Two steel side plates, 20 mm thick with inner faces 160 mm apart, hold rollers that push them apart; a distance piece near the rollers must keep them at that spacing, above and again below the middle. At each end the plate offers two 11 mm holes for M10 screws, 26 mm apart. Measured from the middle between those holes, a 50 mm roller turns with its axis 53 mm in front and 7 mm nearer the carriage's mid-height. At each end two rollers of 7 kN each, leaning 45°, push the plate outward with up to 10 kN, 148 mm in front of the middle between the holes; the plates are clamped to a flange that begins 177 mm behind it. The place is dry and covered, and 300 pieces are used each year.

The rollers stand ahead of the bar, so the plates lever on it: it takes up to 10 × (1 + 1.5 × 148 / 177) = 22.5 kN. Such a pull calls for a plain bar with threaded ends. Flat bar of 6061-T6, 50 × 30 mm, is sawn to 160 mm; its length sets the plates' spacing, so the ends must be square.

The section follows from the screws. Two M10 threads 26 mm apart need about 50 mm of width. Through the threads some 1,340 mm² remain, so the stress is 22,500 / 1,340 = 16.8 MPa. The bar stretches by 22,500 × 160 / (1,500 × 69,000) = 0.035 mm, too little to loosen the rollers.

Aluminium threads want depth, so each is tapped 23 mm. An M10 × 40 screw through the 20 mm plate then holds on 20 mm, two diameters.

The front face stands 25 mm ahead of the screws' middle, which leaves 3 mm to the turning roller. Anodising finishes it.

CAD program (CadQuery, mm):

```python
"""Cheek tie. Keeps the rollers from wedging the cheeks apart."""

import cadquery as cq

PITCH = {3: 0.5, 4: 0.7, 5: 0.8, 6: 1, 8: 1.25, 10: 1.5, 12: 1.75, 20: 2.5}


def tapped_holes(body, side, places, m, depth):
    """Blind threads, drilled three pitches deeper."""
    core = round(m - PITCH[m] + 0.001, 1)
    return (
        body.faces(side)
        .workplane(origin=(0, 0, 0))
        .pushPoints(places)
        .cboreHole(core, m, depth, depth + 3 * PITCH[m])
    )


CHEEK_Y = (80, 100)
TIE = (50, 30)
TIE_SCREWS = [(x, 0) for x in (-13, 13)]

part = cq.Workplane("XY").box(TIE[0], 2 * CHEEK_Y[0], TIE[1])
for side in ("<Y", ">Y"):
    part = tapped_holes(part, side, TIE_SCREWS, 10, 23)

result = part
```
